A robot's tool plate has a 60 mm recess, but the robot's flange is only 40 mm across. Design what centres one on the other.

Datum z = 0 is the flange's face, plus toward the tool. The flange is 39.98 mm across, with a 20 mm recess, four M5 threads on a 31.5 mm circle from 45°, and a 5 mm dowel standing out on that circle at 0°. A gear case that doesn't turn with it begins 7 mm behind the face.

The tool plate's recess has its floor at z = 4 and its rim at z = 1. The M5 screws come through the plate, and the dowel reaches into it.

The load is 210 N, up to 168 mm from the wrist's bend axis; the flange turns with up to 23 N m. It is handled at tool changes in a dry room. 800 a year.

Two pilots on one axis call for a turned ring. Its outside is 59.96 mm, for the tool plate's recess. Its 40 mm bore slips over the flange for 6 mm, which leaves 1 mm to the gear case that stands still.

A 4 mm web lies between flange and tool plate. It has a 20 mm opening, four 5.5 mm screw holes and a slot for the dowel. The screws clamp the web, so the load passes through it in compression.

The slot is 5.04 mm wide and lets the dowel float 0.2 mm each way along the radius. The pilot centres and the dowel only sets the angle, so they can't fight. If the screws slipped, 23 / 0.01575 = 1.5 kN would bear on 5 × 4 mm, or 73 MPa, which 6061-T6 stands.

Black anodising protects it from wear at tool changes.

CAD program (OpenSCAD, mm):

```openscad
/* Tool adapter. */

$fn = 96;
eps = 0.01;

LEAD_IN = 0.5;
SLIP = 0.04;
CLEAR = 5.5;  // M5
DOWEL_FLOAT = 0.2;  // each way along the radius, in a slot beside a close pilot

FLANGE_D = 40;
FLANGE_RECESS = 20;
FLANGE_DOWEL = 5;
FLANGE_PCD = 31.5;
DISC_PILOT = 60;
ADAPTER = [-6, 4];

// The pilot centres the piece; the dowel bears on this slot's flanks, and only clocks it.
module dowel_slot(d) {
    hull()
        for (x = [-DOWEL_FLOAT, DOWEL_FLOAT])
            translate([x, 0]) circle(d = d + SLIP);
}

// The stepped outside and bore, with a chamfer on each free edge.
module body() {
    r = (DISC_PILOT - SLIP) / 2;
    flange_r = FLANGE_D / 2;
    recess_r = FLANGE_RECESS / 2;
    z0 = ADAPTER[0];
    z1 = ADAPTER[1];

    rotate_extrude($fn = 192)
        polygon([
            // outside
            [r - LEAD_IN, z0],
            [r, z0 + LEAD_IN],
            [r, z1 - LEAD_IN],
            [r - LEAD_IN, z1],
            // bore
            [recess_r + LEAD_IN, z1],
            [recess_r, z1 - LEAD_IN],
            [recess_r, LEAD_IN],
            [recess_r + LEAD_IN, 0],
            [flange_r, 0],
            [flange_r, z0 + LEAD_IN],
            [flange_r + LEAD_IN, z0]
        ]);
}

module tool_adapter() {
    difference() {
        body();

        // flange bolts
        for (a = [45 : 90 : 315])
            rotate([0, 0, a])
                translate([FLANGE_PCD / 2, 0, -eps])
                    cylinder(d = CLEAR, h = ADAPTER[1] + 2 * eps);

        // flange pin
        translate([FLANGE_PCD / 2, 0, -eps])
            linear_extrude(height = ADAPTER[1] + 2 * eps)
                dowel_slot(FLANGE_DOWEL);
    }
}

tool_adapter();
```
